In a three-phase reactor, coils on moulded bobbins stand between two steel yokes. This part insulates the yoke's face in the window between two limbs.

- The yoke is 65 mm deep, front to rear. Neighbouring limbs leave 35.5 mm between their faces.
- The bobbins' end walls rest on the part from 18.3 mm outside each limb's axis. Limb axes are 70 mm apart.
- Yokes are nominally 107.1 mm apart and bobbins 104.5 mm tall. With one part at each end, at least 0.5 mm of nominal play must remain.
- Ribs on the bobbins stand 36.5 mm in front of and behind the yoke's middle plane.
- It must add at least 3.5 mm of surface path round the yoke's front and rear edges.
- Up to 130 °C, later varnished with the whole unit.
- 40,000 a year.

The part has to insulate, stay flat at 130 °C and use up little height. Epoxy glass board (G10) does this, and a plain rectangle can be sawn from strip with no tool.

**Thickness:** 1 mm stock. Two boards leave 107.1 − 104.5 − 2 = 0.6 mm of play, just over the 0.5 asked.

**Width:** 33 mm in a 35.5 mm window leaves 1.25 mm at each limb. The edge then lies 18.5 mm from the limb's axis, so the bobbin's side wall in the window has board under practically its whole thickness.

**Depth:** 71 mm, which overhangs the yoke by 3 mm at front and rear. Surface current must run 3 mm along the overhang and 1 mm round the edge, 4 mm in all. The board still clears the bobbin's ribs by 1 mm.

There are no holes or notches, since glue holds it.

The model, in FreeCAD:

```python
"""Yoke barrier."""

import FreeCAD as App
import Part
from FreeCAD import Vector

STACK = 65
BARRIER_W, BARRIER_T, BARRIER_OUT = 33, 1, 3  # boards in the windows overhang the yokes, for the winding's clearance and creepage

length = STACK + 2 * BARRIER_OUT
barrier = Part.makeBox(BARRIER_W, length, BARRIER_T, Vector(-BARRIER_W / 2, -length / 2, 0))

result = barrier
Part.show(result)
```
